A window cleaning robot's base carries every other unit, over a room at 2.8 kPa suction. In mm from the glass (z) and the robot's centre, it meets two belt units (114 x 21.4 openings at x ±86, lugs at ±86, ±67.5, 14, a screw from below into each gearbox at ±69, 5.7, 8.1), the fan housing (four screws on the diagonals, radius 50.5, z 25), the shell (screws at ±68, ±87, 48 and ±59, -57, 48), bumpers that slide 3 along y on ±45, ±101, 49.6 against springs at ±30, ±103.2, 23, side panels (±107, ±54, 49.6), four bump switches (±59, ±107, 19.5), the main board (z 20.5, screws at -45, -92, at 21, -92 and at ±46, -53), a vacuum sensor's tube at -44, -44, a 50 x 20 x 30 battery at y 84.5, a switch in a 19.3 x 13 opening at y 61, z 8, and a floating pad plate with a 206.8 x 146.8 opening, sprung at ±56, ±92. The 6 mm cord's 9.4 stop, chamfered 0.2, pulls 800 N toward -x at 37, -84, 33, under a clamp screwed on at 32, -77 and 32, -91; 100,000 a year.

The base is floor, airtight lid and rack of bosses at once, so I make it as one ABS injection moulding, with floor and deck 2 mm thick.

- **Floor:** it is sunk 6 mm below the deck and passes through the pad plate's opening with at least 0.4 mm a side. That leaves the plate its room under the deck. Air enters the fan through 91 holes of 2.6 mm.
- **Shell posts:** they are hollow from below. Bores of 6.4 mm let the screw heads up to a 2 mm shelf, so the tall posts have no thick plastic to sink and the screws go in from the glass side.
- **Bumper springs:** each sits on a horizontal peg. A window in the deck lets the lower tool half reach the peg, which saves a slide.
- **Cord stop:** it bears on a 2.8 mm wall between two ribs. If a clamp above takes half of the 800 N, the wall's 18 mm² sees about 23 MPa.

The model, in CadQuery:

```python
"""Chassis."""

from math import atan2, copysign, cos, degrees, hypot, radians, sin, sqrt, tan
import cadquery as cq

WALL = 2.0
RIB = 1.2
DRAFT = 0.7  # degrees, on hidden faces
LEAD_IN = 0.4  # chamfer at the mouth of a bore that something is pressed or slid into
BOSS_D, PILOT_D, CLEAR_D, HEAD_ROOM = 5.8, 2.3, 3.3, 6.4  # for 2.9 tapping screws
SMALL_BOSS_D = 4.4
SMALL_PILOT_D = 1.75
SKIRT = [(7, 119.8), (16, 119.6), (25, 119.3), (34, 118.6), (43, 117.0), (52, 113.6)]  # height, half width
LEDGE_TOP = SKIRT[-1][0]
SKIRT_WALL = 2.4
LEDGE_Z = LEDGE_TOP - SKIRT_WALL
CORNERS = (45, 135, 225, 315)
SHELL_BOSS_D = 5.4
CORD_D = 6
FLOOR_Z, DECK_Z = 5, 11  # undersides of the suction floor and of the deck round it
FLOOR_TOP, DECK_TOP = FLOOR_Z + WALL, DECK_Z + WALL
TUB_X, TUB_Y, TUB_R = 103, 73, 12
DECK_X, DECK_Y, DECK_CORNER = 116, 113, 192  # x + y across the corner
FENCE_X, FENCE_Y, FENCE_CORNER, FENCE_T, FENCE_TOP = 107, 101, 171, 2.9, LEDGE_Z - 0.2
POST_TOP, FENCE_PILOT_Z = 48, 40
SHELL_POSTS = [(x, y) for y in (-87, 87) for x in (-68, 68)] + [(-59, -57), (59, -57)]
PANEL_POSTS = [(x, y) for x in (-FENCE_X, FENCE_X) for y in (-54, 54)]
GUIDE_X, SPIGOT_D, SPIGOT_TOP = 45, 5, LEDGE_TOP + 0.3
GUIDE_POSTS = [(x, y) for y in (-FENCE_Y, FENCE_Y) for x in (-GUIDE_X, GUIDE_X)]
PLATE_SCREWS = [(x, y) for y in (-92, 92) for x in (-56, 56)]
WELL_D, WELL_Z, WELL_TOP = 9, 17, 18.6  # wells under the deck, for the pad plate's bosses and springs
BUMPER_SPRING_X, BUMPER_SPRING_Z, BUMPER_SPRING_D = 30, 23, 5
BUMPER_SPRING_Y = 103.2
CRADLE_END, SPRING_PEG_D, SPRING_PEG_L = 111.8, 3.9, 4.5
LOW_STOP_X, LOW_STOP_Y = 15, 109.3  # a tee on the bumper meets two lugs on the deck, so that the springs can't tip it
BUMP_SWITCH_X = 59
BUMP_SWITCH_Y = 107
BUMP_SWITCH_Z = 19.5
BUMP_HOLES = 6.5
BUMP_SWITCHES = [(x, y) for y in (BUMP_SWITCH_Y, -BUMP_SWITCH_Y) for x in (copysign(BUMP_SWITCH_X, y), -copysign(BUMP_SWITCH_X, y))]
BUMP_SCREWS = [(x + side * BUMP_HOLES / 2, y) for x, y in BUMP_SWITCHES for side in (-1, 1)]
ROCKER_Y, ROCKER_Z = 61, 8
BARB_AT, BARB_TOP = (-44, -44), 14
BATTERY, BATTERY_Y = (50, 20, 30), 84.5
CLAMP_X = 32
CLAMP_Y = -84
CLAMP_Z = 33
CLAMP_SPAN = 14
STOP_X, STOP_D, STOP_L = 37, 9.4, 9  # the sleeve on the cord's aramid core: it bears on the anchor's wall
CLAMP_SCREWS = [(CLAMP_X, CLAMP_Y + side * CLAMP_SPAN / 2) for side in (1, -1)]
TRUNK_X, TRUNK_CLIPS_Y, TRUNK_Z, CLIP_SLOT = 56, (57, -43), (49.2, 52.8), 4  # two harnesses lie one over the other, past each side of the fan
REAR_CLIP_X, REAR_CLIP_Y, REAR_CLIP_Z = 61, -79, 40
BOARD_Z = 20.5
BOARD_SCREWS = [(-45, -92), (21, -92), (46, -53), (-46, -53)]
# The LUG, GEARBOX and FLOOR_SCREW values are in a belt unit's own frame: x along the belt, y up from its axles, z outward from the middle of its opening
TRACK_X = 86
AXLE_Z = 21
HOOD_W = 25
HOOD_WALL = 1.8
TRACK_SLOT = 114
LUG_X = 67.5
LUG_Y = -7
TRACK_POSTS = [(x, y) for x in (-TRACK_X, TRACK_X) for y in (-LUG_X, LUG_X)]
BUSH_Z = HOOD_W / 2 - HOOD_WALL
GEARBOX = [(1.3, -12.9, 1.5), (60, -12.9, 12.9), (37.5, 26.1, 13), (1.3, 26.1, 12)]
FLOOR_SCREW_X = 5.7
FLOOR_SCREW_Z = -17
FLOOR_SCREW_SEAT = GEARBOX[0][1] + (-HOOD_W / 2 - FLOOR_SCREW_Z) * tan(radians(0.55))  # y of the gearbox's drafted underside there
FLOOR_SCREWS = [(side * (TRACK_X + FLOOR_SCREW_Z), FLOOR_SCREW_X) for side in (1, -1)]
FAN_R = 45
FAN_JOINT_Z = 27
FAN_LUG_R = 50.5
FAN_POSTS = [(FAN_LUG_R * cos(radians(a)), FAN_LUG_R * sin(radians(a))) for a in (45, 135, 225, 315)]


def lean(height, draft=DRAFT):
    """How far a drafted face moves in over a height."""
    return abs(height) * tan(radians(draft))


def rectangle(x0, y0, x1, y1, radius=0):
    return [(x0, y0, radius), (x1, y0, radius), (x1, y1, radius), (x0, y1, radius)]


def centred(x, y, width, length, radius=0):
    return rectangle(x - width / 2, y - length / 2, x + width / 2, y + length / 2, radius)


def octagon(x, y, corner, radius):
    """A rectangle of half sizes x and y whose corners are cut off at x + y = corner."""
    half = [(x, y1, radius) for y1 in (x - corner, corner - x)] + [(x1, y, radius) for x1 in (corner - y, y - corner)]
    return half + [(-x1, -y1, r) for x1, y1, r in half]


def together(parts):
    """Several parts on one stack, to be added or cut at once."""
    group = cq.Workplane()
    for part in parts:
        group.add(part)
    return group


def outline(corners, z=0, inset=0):
    """A closed wire at height z through corners (x, y, radius), anticlockwise, moved inward by inset."""
    bends = []
    for before, (x, y, radius), after in zip(corners[-1:] + corners[:-1], corners, corners[1:] + corners[:1]):
        arrive = (cq.Vector(x, y) - cq.Vector(*before[:2])).normalized()
        leave = (cq.Vector(*after[:2]) - cq.Vector(x, y)).normalized()
        half_turn = atan2(arrive.cross(leave).z, arrive.dot(leave)) / 2
        inward = cq.Vector(-arrive.y - leave.y, arrive.x + leave.x).normalized()
        tip = cq.Vector(x, y) + inward * (inset / cos(half_turn))
        radius = copysign(max(radius - copysign(1, half_turn) * inset, 0.3), half_turn) if radius else 0
        leg = radius * tan(half_turn)
        bend = (tip - arrive * leg, tip + inward * (radius / cos(half_turn) - radius), tip + leave * leg)
        bends.append((radius, [(point.x, point.y) for point in bend]))
    wire = cq.Workplane("XY", origin=(0, 0, z)).moveTo(*bends[-1][1][2])
    for radius, (start, middle, end) in bends:
        wire = wire.lineTo(*start)
        if radius:
            wire = wire.threePointArc(middle, end)
    return wire.close()


def slab(corners, z0, z1):
    """An outline extruded from z0 to z1, without draft."""
    return outline(corners, z0).extrude(z1 - z0)


def drafted(corners, z0, z1, inset=0, draft=DRAFT):
    """An outline extruded from z0 to z1; it narrows toward z1, or widens if the draft is negative."""
    if draft < 0:
        return drafted(corners, z1, z0, inset + lean(z1 - z0, draft), -draft)
    seen = corners if z1 > z0 else [(x, -y, radius) for x, y, radius in corners[::-1]]
    solid = outline(seen, 0, inset).extrude(abs(z1 - z0), taper=draft)
    if z1 < z0:
        solid = solid.rotate((0, 0, 0), (1, 0, 0), 180)
    return solid.translate((0, 0, z0))


def posts(places, root, tip, d, draft=DRAFT):
    """Bosses or cored holes from the height root to the height tip, where they measure d."""
    cone = cq.Solid.makeCone(d / 2 + lean(tip - root, draft), d / 2, abs(tip - root), cq.Vector(0, 0, root), cq.Vector(0, 0, tip - root))
    return cq.Workplane().pushPoints(places).eachpoint(lambda place: cone.moved(place))


def pins(places, z0, z1, d):
    return cq.Workplane("XY", origin=(0, 0, z0)).pushPoints(places).circle(d / 2).extrude(z1 - z0)


def pilots(places, mouth, floor):
    """Cored holes for 2.9 tapping screws; they measure PILOT_D where the screw grips."""
    return posts(places, mouth, floor, PILOT_D + 2 * lean(4, 0.6) - 2 * lean(floor - mouth, 0.6), 0.6)


def ribs(lines, root, tip, thickness=RIB):
    """Drafted ribs along lines (x0, y0, x1, y1), of that thickness at their tip."""
    return together(
        drafted(centred(0, 0, hypot(x1 - x0, y1 - y0), thickness), tip, root, draft=-DRAFT)
        .rotate((0, 0, 0), (0, 0, 1), degrees(atan2(y1 - y0, x1 - x0)))
        .translate(((x0 + x1) / 2, (y0 + y1) / 2, 0))
        for x0, y0, x1, y1 in lines
    )


def turned(profile):
    """A profile of (radius, z) revolved about z."""
    return cq.Workplane("XZ").polyline(profile).close().revolve(360, (0, 0, 0), (0, 1, 0))


def lead_in(places, mouth, way, d):
    """Chamfers at the mouths of bores that run from there toward +z or -z."""
    return posts(places, mouth, mouth + way * LEAD_IN, d, 40)


def four_ways(lines):
    """Lines (x0, y0, x1, y1) with their mirror images about both axes, each once."""
    ends = {tuple(sorted([(sx * x0, sy * y0), (sx * x1, sy * y1)])) for x0, y0, x1, y1 in lines for sx in (1, -1) for sy in (1, -1)}
    return [(*a, *b) for a, b in sorted(ends)]


def cord_seat(x0, x1, d, z=CLAMP_Z, y=CLAMP_Y):
    """A round bed along the cord."""
    return cq.Workplane("YZ", origin=(x0, y, z)).circle(d / 2).extrude(x1 - x0)


def wire_clip(root, bottom, top):
    """A forked post; harnesses that run along y are pushed down into its slot."""
    return (
        ribs([(-4.2, 0, 4.2, 0)], root, top, 1.4)
        .union(ribs([(0, -3, 0, 0)], root, bottom - 4, 1))
        .cut(drafted(centred(0, 0, CLIP_SLOT - 0.3, 6), bottom, top, draft=-1))
        .cut(drafted(centred(0, 0, CLIP_SLOT - 0.2, 6), top - 1, top, draft=-35))
    )


def peg_windows():
    """The openings in the deck under the pegs of the bumpers' springs."""
    return together(
        drafted(centred(x, side * (BUMPER_SPRING_Y + 3), 5.6, 6), BUMPER_SPRING_Z, DECK_Z - 1, draft=-DRAFT)
        for side in (1, -1)
        for x in (BUMPER_SPRING_X, -BUMPER_SPRING_X)
    )


tub, fence = centred(0, 0, 2 * TUB_X, 2 * TUB_Y, TUB_R), octagon(FENCE_X, FENCE_Y, FENCE_CORNER, 5)
pocket = centred(0, BATTERY_Y, BATTERY[0] + 0.6, BATTERY[1] + 0.6, 1)

# The walls close the inside behind the bumpers, and carry their ledges
notch = drafted(centred(FENCE_CORNER / sqrt(2), 0, 10, 12), FENCE_TOP, DECK_TOP + 16, draft=3)
walls = (
    drafted(fence, DECK_TOP, FENCE_TOP, -FENCE_T / 2)
    .cut(drafted(fence, DECK_TOP, FENCE_TOP, FENCE_T / 2, -DRAFT))
    .cut(slab(centred(0, 0, 2 * DECK_X, 2 * PANEL_POSTS[1][1]), DECK_TOP, FENCE_TOP))
    .cut(together(notch.rotate((0, 0, 0), (0, 0, 1), angle) for angle in CORNERS))
    .union(drafted(pocket, DECK_TOP, DECK_TOP + 12, -1.5))
    .cut(drafted(pocket, DECK_TOP, DECK_TOP + 12, 0, -DRAFT))
)

# The anchor is a box between tub and fence; the cord's stop bears on its thick wall, and a fall is caught there
half, back = CLAMP_SPAN / 2, STOP_X + STOP_L + 0.2
anchor = cq.Workplane().union(ribs([(CLAMP_X - 4, CLAMP_Y + y, back + 1.6, CLAMP_Y + y) for y in (-half, half)], DECK_TOP, CLAMP_Z, 2))
for x, thickness in ((CLAMP_X - 3.1, 1.8), (STOP_X - 1.45, 2.8), (STOP_X + 5, 1.4), (back + 0.8, 1.6)):
    anchor = anchor.union(ribs([(x, CLAMP_Y - half, x, CLAMP_Y + half)], DECK_TOP, CLAMP_Z, thickness))
anchor = (
    anchor.union(ribs([(x, -FENCE_Y, x, CLAMP_Y - half) for x in (CLAMP_X, GUIDE_X)], DECK_TOP, CLAMP_Z - 3, 2))
    .cut(cord_seat(CLAMP_X - 5, back + 3, CORD_D))
    .cut(cord_seat(STOP_X + 1, back - 1, STOP_D + 0.1))
)

spring_peg = turned([(0, -0.5), (SPRING_PEG_D / 2, -0.5), (SPRING_PEG_D / 2, SPRING_PEG_L - 1.2), (SPRING_PEG_D / 2 - 0.7, SPRING_PEG_L), (0, SPRING_PEG_L)])
spring_pegs = together(
    spring_peg.rotate((0, 0, 0), (1, 0, 0), -90).translate((x, BUMPER_SPRING_Y, BUMPER_SPRING_Z)).rotate((0, 0, 0), (0, 0, 1), turn)
    for turn in (0, 180)
    for x in (BUMPER_SPRING_X, -BUMPER_SPRING_X)
)
trunk_clip, rear_clip = wire_clip(FLOOR_TOP, TRUNK_Z[0] - 2, TRUNK_Z[1] + 2.4), wire_clip(DECK_TOP, REAR_CLIP_Z - 2, REAR_CLIP_Z + 5)

chassis = (
    slab(octagon(DECK_X, DECK_Y, DECK_CORNER, 3), DECK_Z, DECK_TOP)
    .union(drafted(tub, DECK_Z, FLOOR_Z, draft=3))
    .cut(drafted(tub, DECK_TOP, FLOOR_TOP, WALL - 0.1, 3))
    .union(walls)
    .union(anchor)
    .union(together(trunk_clip.translate((side * TRUNK_X, y, 0)) for side in (1, -1) for y in TRUNK_CLIPS_Y))
    .union(together(rear_clip.rotate((0, 0, 0), (0, 0, 1), -90 * side).translate((side * REAR_CLIP_X, REAR_CLIP_Y, 0)) for side in (1, -1)))
    .union(ribs(four_ways([(18, 44.5, 18, TUB_Y - 1), (36, 36, 36, TUB_Y - 1), (18, 63, 71, 63), (18, 53, 71, 53)]), FLOOR_TOP, DECK_TOP - 1))
    .union(ribs(four_ways([(68, TUB_Y, 68, FENCE_Y), (68, 87, 84, 87), (53, TUB_Y, 53, FENCE_Y), (68, 78, 93, 78), (FENCE_X, 0, FENCE_X, 54)]), DECK_TOP, DECK_TOP + 4))
    # Each bumper spring is pushed on a peg, and lies in a cradle for over half of its free length
    .union(ribs(four_ways([(BUMPER_SPRING_X + side, FENCE_Y, BUMPER_SPRING_X + side, CRADLE_END) for side in (-3.4, 3.4)]), DECK_TOP, BUMPER_SPRING_Z + 3))
    .union(ribs(four_ways([(BUMPER_SPRING_X - 3.4, BUMPER_SPRING_Y - 1.05, BUMPER_SPRING_X + 3.4, BUMPER_SPRING_Y - 1.05)]), DECK_TOP, BUMPER_SPRING_Z + 3, 2))
    .union(ribs(four_ways([(BUMPER_SPRING_X - 3.4, CRADLE_END - 1.6, BUMPER_SPRING_X + 3.4, CRADLE_END - 1.6)]), DECK_TOP, BUMPER_SPRING_Z - BUMPER_SPRING_D / 2 - 0.1, 2.4))
    .cut(peg_windows())
    .union(spring_pegs)
    .union(ribs(four_ways([(LOW_STOP_X + side, LOW_STOP_Y + 0.05, LOW_STOP_X + side, LOW_STOP_Y + 2.6) for side in (-2.8, 2.8)]), DECK_TOP, DECK_TOP + 3, 2.4))
    .union(turned([(FAN_R - 6.2, FLOOR_TOP), (FAN_R - 4.7, FLOOR_TOP), (FAN_R - 4.7, FLOOR_TOP + 1.8), (FAN_R - 6.2, FLOOR_TOP + 1.8)]))  # seat of the fan's seal
    .union(slab(centred(0, ROCKER_Y, 27, 21.6, 2), FLOOR_TOP, ROCKER_Z + WALL))
    .union(posts(SHELL_POSTS[:4], DECK_TOP, POST_TOP + 1, HEAD_ROOM + 3.2))
    .union(posts(SHELL_POSTS[4:], FLOOR_TOP, POST_TOP + 1, HEAD_ROOM + 3.2))
    .union(posts(PANEL_POSTS, DECK_TOP, LEDGE_Z, BOSS_D))
    .union(posts(GUIDE_POSTS, DECK_TOP, FENCE_TOP, BOSS_D + 0.6))
    .union(pins(GUIDE_POSTS, FENCE_TOP, SPIGOT_TOP, SPIGOT_D))
    .union(posts(PLATE_SCREWS, DECK_TOP, WELL_TOP, WELL_D + 3.2))
    .union(posts(BOARD_SCREWS[:2], DECK_TOP, BOARD_Z, BOSS_D))
    .union(posts(BOARD_SCREWS[2:], FLOOR_TOP, BOARD_Z, BOSS_D))
    .union(posts(CLAMP_SCREWS, DECK_TOP, CLAMP_Z, BOSS_D + 0.4))
    .union(posts(FAN_POSTS, FLOOR_TOP, FAN_JOINT_Z - WALL, BOSS_D))
    .union(posts(TRACK_POSTS, FLOOR_TOP, AXLE_Z + LUG_Y, BOSS_D))
    .union(ribs([(x, y, x, copysign(TUB_Y - 1, y)) for x, y in TRACK_POSTS], FLOOR_TOP, DECK_TOP - 0.5, 2.4))
    .union(posts(FLOOR_SCREWS, FLOOR_TOP, AXLE_Z + FLOOR_SCREW_SEAT, BOSS_D))
    .union(posts([BARB_AT], FLOOR_TOP, BARB_TOP, 3.4))
    .union(posts(BUMP_SCREWS, DECK_TOP, BUMP_SWITCH_Z, SMALL_BOSS_D + 0.4))
)

# Screw holes, and the cores that hollow the tall posts from below
chassis = (
    chassis.cut(posts(SHELL_POSTS, FLOOR_Z, POST_TOP - WALL, HEAD_ROOM))
    .cut(pins(SHELL_POSTS, POST_TOP, POST_TOP + 1, SHELL_BOSS_D + 0.3))
    .cut(lead_in(SHELL_POSTS, POST_TOP + 1, -1, SHELL_BOSS_D + 0.3))
    .cut(pins(SHELL_POSTS, POST_TOP - WALL, POST_TOP, CLEAR_D))
    .cut(posts(PANEL_POSTS + GUIDE_POSTS, DECK_Z, FENCE_PILOT_Z - 3, 2.8))
    .cut(posts(CLAMP_SCREWS, DECK_Z, CLAMP_Z - 14, 2.8))
    .cut(pilots(PANEL_POSTS, LEDGE_Z, FENCE_PILOT_Z))
    .cut(pilots(GUIDE_POSTS, SPIGOT_TOP, FENCE_PILOT_Z + 1))
    .cut(posts(PLATE_SCREWS, DECK_Z, WELL_Z, WELL_D))
    .cut(pins(PLATE_SCREWS, WELL_Z, WELL_TOP, BOSS_D + 0.6))
    .cut(pilots(BOARD_SCREWS, BOARD_Z, DECK_Z + 1))
    .cut(posts(BUMP_SCREWS, BUMP_SWITCH_Z, DECK_Z + 1, SMALL_PILOT_D - 0.1))
    .cut(pilots(CLAMP_SCREWS, CLAMP_Z, CLAMP_Z - 12))
    .cut(pilots(FAN_POSTS, FAN_JOINT_Z - WALL, FLOOR_TOP + 3))
    .cut(pilots(TRACK_POSTS, AXLE_Z + LUG_Y, FLOOR_TOP - 0.6))
    .cut(pins(FLOOR_SCREWS, FLOOR_Z, AXLE_Z + FLOOR_SCREW_SEAT, CLEAR_D))
    .cut(pins([BARB_AT], FLOOR_Z, BARB_TOP, 1.5))
)

# Openings in the floor: tracks, main switch, intake grille
for x in (-TRACK_X, TRACK_X):
    chassis = chassis.cut(slab(centred(x, 0, 2 * BUSH_Z, TRACK_SLOT, 2), FLOOR_Z, FLOOR_TOP))
chassis = chassis.cut(slab(centred(0, ROCKER_Y, 23, 17, 1), FLOOR_Z, ROCKER_Z))
chassis = chassis.cut(slab(centred(0, ROCKER_Y, 19.3, 13), ROCKER_Z, ROCKER_Z + WALL))  # KCD1 rocker's cut-out
grille = cq.Workplane("XY", origin=(0, 0, FLOOR_Z)).circle(1.3)
for ring in range(1, 6):
    grille = grille.polarArray(4.5 * ring, 0, 360, 6 * ring).circle(1.3)
chassis = chassis.cut(grille.extrude(WALL))

result = chassis
```
